- A coloured panel that gives a toy quadcopter's black back its look; it carries no flight load but gets knocked and handled.
- Datum: mid-body on the shells' seam; x aft, y right, z up, mm.
- Lies flush with the fuselage. The spine is at z 19.8 at x -31, 23.5 at x 2 and 20.4 at x 33. The skin's crease runs at y ±15.3, z 14.2 amidships.
- Room: x -35 to 33, where a tail disc begins, and inside the creases. The shell can be recessed up to 1.2 under the panel.
- Held from inside the shell, with no fixing visible: two 1.7 × 6 screws at x ±10, y 0. Their heads bear at z 14.2 and the shell's seats face up at z 15.4.
- One per aircraft, 100,000 a year.

The panel has to look like part of the back, so its outer face is the fuselage surface itself. It is 1.15 mm thick, which leaves 0.05 mm over the recess floor. It is moulded in blue ABS, so the colour goes right through and a scratch does not show black.

The outline is about 60 mm long and 27 mm wide, pointed in front and notched behind, and it stays inside the creases. That keeps the whole panel on the crowned part of the skin, where it draws straight up.

Two bosses, 3.9 mm across at the root, reach down to the seats at z 15.4. Each screw passes 1.2 mm of shell and has 4.8 mm left to bite in the boss. The pilot holes stop about 1.2 mm under the outer face, so nothing breaks through.

The part in CadQuery (millimetres):

```python
"""Canopy."""

import math
import cadquery as cq

DRAFT, RIB_DRAFT = 1.0, 0.6
PILOT_D = 1.35
BOSS_D = 3.8
BACK = [
    (-72, 1.6, 1.2, 1.2, 2.4),
    (-70, 5.6, 2.6, 3.2, 5.8),
    (-67, 9.4, 3.8, 6.0, 8.8),
    (-62, 13.2, 5.4, 9.2, 12.0),
    (-54, 16.4, 8.2, 12.0, 15.2),
    (-44, 18.0, 11.2, 13.4, 17.6),
    (-31, 18.2, 13.6, 13.8, 19.8),
    (-14, 18.2, 15.0, 14.2, 22.2),
    (2, 18.2, 15.3, 14.2, 23.5),
    (16, 18.2, 15.2, 13.8, 23.3),
    (26, 18.2, 14.4, 12.6, 22.1),
    (33, 18.2, 13.0, 11.4, 20.4),
    (41, 18.2, 10.0, 10.2, 17.0),
    (47, 18.2, 4.0, 9.0, 11.0),
]
NOSE_X = BACK[0][0]
NOSE_STATIONS = [-72, -71.2, -70, -68, -65, -61, -56, -50, -43, -36, -28, -20]
CANOPY_T = 1.15
CANOPY_LAND = 16.1
CANOPY_TIP, CANOPY_NOTCH, NOTCH_TIP = (-29.4, 0), (17, 2.3), (14.5, 0)
CANOPY_EDGE = [((-22.5, 8.0), (-13, 12.8)), ((-2, 13.5), (9, 13.6)), ((17.5, 12.2), (25, 10.0)), ((29.2, 7.2), (30.5, 3.2))]  # arcs: through, to
CANOPY_SCREWS, CANOPY_FOOT = [(-10, 0), (10, 0)], 15.4


def slope(angle):
    return math.tan(math.radians(angle))


def peg(x, y, d, z0, z1, draft=RIB_DRAFT):
    """A boss or hole along z: d across at z0, narrowing by its draft toward z1."""
    base, h = cq.Plane((x, y, z0), xDir=(0.8, 0.6, 0), normal=(0, 0, z1 - z0)), abs(z1 - z0)
    return cq.Solid.makeCone(d / 2, d / 2 - h * slope(draft), h).moved(cq.Location(base))


def row_at(rows, x):
    """The row at x, on smooth curves through the rows that never overshoot them."""
    rates = [[(v - u) / (b[0] - a[0]) for u, v in zip(a, b)] for a, b in zip(rows, rows[1:])]
    slopes = [rates[0], *([2 * p * q / (p + q) if p * q > 0 else 0 for p, q in zip(a, b)] for a, b in zip(rates, rates[1:])), rates[-1]]
    k = min(max(sum(r[0] <= x for r in rows) - 1, 0), len(rows) - 2)
    h = rows[k + 1][0] - rows[k][0]
    t = (x - rows[k][0]) / h
    return [(1 + 2 * t) * (1 - t) ** 2 * a + t * (1 - t) ** 2 * h * p + t * t * (3 - 2 * t) * b + t * t * (t - 1) * h * q
            for a, b, p, q in zip(rows[k], rows[k + 1], slopes[k], slopes[k + 1])]


def lean_at(rows, x):
    """For each size of a row, how much of it a wall of 1 mm takes where the skin slopes."""
    return [math.hypot(1, (b - a) / 0.2) for a, b in zip(row_at(rows, x - 0.1), row_at(rows, x + 0.1))]


def back(inset=0.0):
    """The upper fuselage: two cheeks and the spine, which meet in a crease."""
    sections = []
    for x in NOSE_STATIONS + [-12, -4, 4, 12, 20, 27, 33, 38.5, 43, 47]:
        if x < NOSE_X + 1.5 * inset:
            continue
        _, w, y, z, h = row_at(BACK, x)
        lean = lean_at(BACK, x)
        normal = cq.Vector(y / w**2, z / h**2, 0).normalized() * inset
        w, y, z, h = w - inset * lean[1], y - normal.x * lean[2], z - normal.y * lean[3], h - inset * lean[4]
        crown = z + (h - z) * 4 / 3
        cheek = [(w, 0), (w - 0.03 * z, 0.5 * z), (y + 0.6 * (w - y), 0.92 * z), (y, z)]
        curves = [cheek, [(y, z), (0.62 * y, crown), (-0.62 * y, crown), (-y, z)], [(-u, v) for u, v in cheek[::-1]]]
        edges = [cq.Edge.makeBezier([cq.Vector(x, u, v) for u, v in c]) for c in curves]
        edges.append(cq.Edge.makeLine(cq.Vector(x, -w, 0), cq.Vector(x, w, 0)))
        sections.append(cq.Wire.assembleEdges(edges))
    return cq.Solid.makeLoft(sections)


def canopy_blank(height):
    """The canopy's outline, pointed in front and notched behind, raised from its land."""
    half = cq.Workplane("XY", origin=(0, 0, CANOPY_LAND)).moveTo(*CANOPY_TIP)
    for through, to in CANOPY_EDGE:
        half = half.threePointArc(through, to)
    half = half.lineTo(*CANOPY_NOTCH).lineTo(*NOTCH_TIP).close().extrude(height)
    return half.mirror("XZ", union=True)


canopy = canopy_blank(10).intersect(cq.Workplane(obj=back())).cut(cq.Workplane(obj=back(CANOPY_T)))

boss_limit = cq.Workplane(obj=back(CANOPY_T / 2))
for x, y in CANOPY_SCREWS:
    boss = cq.Workplane(obj=peg(x, y, BOSS_D + 0.1, 24, CANOPY_FOOT)).intersect(boss_limit)
    pilot = peg(x, y, PILOT_D + 0.1, CANOPY_FOOT, row_at(BACK, x)[4] - CANOPY_T - 0.05, DRAFT)
    canopy = canopy.union(boss).cut(cq.Workplane(obj=pilot))

result = canopy
```
